A linear carriage is shipped off its rail, and 50,000 times a year something must fill its channel so that the balls stay in place, and then be pushed out by the rail itself as the fitter slides the carriage on. The rail is 20 mm wide, its head 9.25 mm from the carriage's mounting face, with 0.5 mm chamfers, side grooves to 6.2 from the centre plane at height 17, and ball tracks of 2.08 mm radius at the grooves' edges for balls centred at heights 13.9 and 20.1. Seals at both ends, 88.4 mm apart over their outer faces, grip whatever lies in the channel with up to 0.25 mm of interference on the rail; the end screws' heads stand 91.2 mm apart over all.

It carries almost no load and is used once or twice, so it is cheap polypropylene, injection moulded: a core forms the trough and two slides form the ball tracks.

The outside copies the rail's head, 0.1 mm smaller all round. It backs up the balls but can't jam between them, and the seals still grip it. At 91 mm it reaches through both seals and ends just inside the screw heads. It stops at height 23.2, above the upper tracks, as the rail's foot isn't needed.

The inside is an open trough with a 1.3 mm floor and end walls. Four cross ribs, 1.1 mm thick and 18 mm apart, keep the sides from closing, and a spine stiffens each end bay. Two grooves, 2 mm deep, core out the closed side. Draft lets the core and the ends release.

The model, in CadQuery:

```python
"""Transport arbor. A ribbed trough with the outline of the rail's head."""

from math import cos, radians, tan
import cadquery as cq

RAIL_W, RAIL_H, GUIDE_H = 20, 20.75, 30
RAIL_TOP = GUIDE_H - RAIL_H
RAIL_CHAMFER, WAIST_Y, GROOVE_FLOOR, GROOVE_MOUTH = 0.5, 6.2, 3.4, 3.55  # the rail's side grooves
PLAY = 0.1
DRAFT = 0.5
BALL_D = 4
TRACK_R = 2.08
CONTACT = 45
MID_Z = 17
ROW = 3.1
LOAD_Y = RAIL_W / 2
TRACK_SHIFT = (TRACK_R - BALL_D / 2) * cos(radians(CONTACT))
BODY_W = 63
ARBOR_L, ARBOR_TOP, ARBOR_WALL, RIB_T, RIB_PITCH, RIB_COUNT, RIB_Z = 91, 23.2, 1.3, 1.1, 18, 4, 20.8
ARBOR_Y, ARBOR_BOTTOM = LOAD_Y - PLAY, RAIL_TOP + PLAY  # under the rail's size, so that it can't jam between the balls
HOLLOW_Y, HOLLOW_W, HOLLOW_DEPTH, HOLLOW_DRAFT = 7, 2.2, 2, 5  # two grooves core out its underside


def mirrored(half):
    """A whole outline from its +y half."""
    return [*half, *[(-y, z) for y, z in reversed(half)]]


def rail_bar(gap=0):
    """A bar with the rail's outline in (y, z), grown by gap."""
    outline = mirrored([(LOAD_Y - RAIL_CHAMFER, RAIL_TOP), (LOAD_Y, RAIL_TOP + RAIL_CHAMFER), (LOAD_Y, MID_Z - GROOVE_MOUTH),
                        (WAIST_Y, MID_Z - GROOVE_FLOOR), (WAIST_Y, MID_Z + GROOVE_FLOOR), (LOAD_Y, MID_Z + GROOVE_MOUTH),
                        (LOAD_Y, GUIDE_H)])
    bar = cq.Workplane("YZ").polyline(outline).close()
    if gap:
        bar = bar.offset2D(gap, "intersection")
    tracks = (
        cq.Workplane("YZ", origin=(0, 0, MID_Z))
        .rarray(2 * (LOAD_Y + TRACK_SHIFT), 2 * (ROW - TRACK_SHIFT), 2, 2)
        .circle(TRACK_R - gap)
        .extrude(ARBOR_L, both=True)
    )
    return bar.extrude(ARBOR_L, both=True).cut(tracks)


def arbor_envelope():
    """The arbor's length, with draft on its ends."""
    return (
        cq.Workplane("XY", origin=(0, 0, ARBOR_TOP))
        .rect(ARBOR_L, BODY_W)
        .extrude(ARBOR_BOTTOM - ARBOR_TOP, taper=2 * DRAFT)
    )


brim, waist, floor = ARBOR_Y - ARBOR_WALL, WAIST_Y - PLAY - ARBOR_WALL, ARBOR_BOTTOM + ARBOR_WALL
sag, length = ARBOR_TOP - RIB_Z, ARBOR_L - 2 * ARBOR_WALL

# Cross ribs, and a spine in each end bay
bay_plan = (
    cq.Sketch()
    .rect(length, RAIL_W)
    .rarray(RIB_PITCH, 1, RIB_COUNT, 1)
    .rect(RIB_T, RAIL_W, mode="s")
    .reset()
    .rarray(RIB_COUNT * RIB_PITCH, 1, 2, 1)
    .rect(RIB_PITCH, RIB_T, mode="s")
    .reset()
)
bay_cores = (
    cq.Workplane("XY", origin=(0, 0, ARBOR_TOP))
    .placeSketch(bay_plan)
    .extrude(floor - ARBOR_TOP, taper=DRAFT)
)
bays = (
    cq.Workplane("YZ")
    .polyline(mirrored([(waist - (RIB_Z - floor) * tan(radians(2 * DRAFT)), floor), (waist, RIB_Z), (brim, ARBOR_TOP)]))
    .close()
    .extrude(ARBOR_L / 2, both=True)
    .intersect(bay_cores)
)

hollows = (
    cq.Workplane("XY", origin=(0, 0, ARBOR_BOTTOM))
    .rarray(1, 2 * HOLLOW_Y, 1, 2)
    .slot2D(length - ARBOR_WALL, HOLLOW_W)
    .extrude(HOLLOW_DEPTH, taper=HOLLOW_DRAFT)
)

# Ribs and end walls dip toward the middle
dip_r = (brim**2 + sag**2) / (2 * sag)
dip = cq.Workplane("YZ", origin=(0, 0, RIB_Z + dip_r)).circle(dip_r).extrude(ARBOR_L, both=True)

result = rail_bar(-PLAY).intersect(arbor_envelope()).cut(bays).cut(hollows).cut(dip)
```
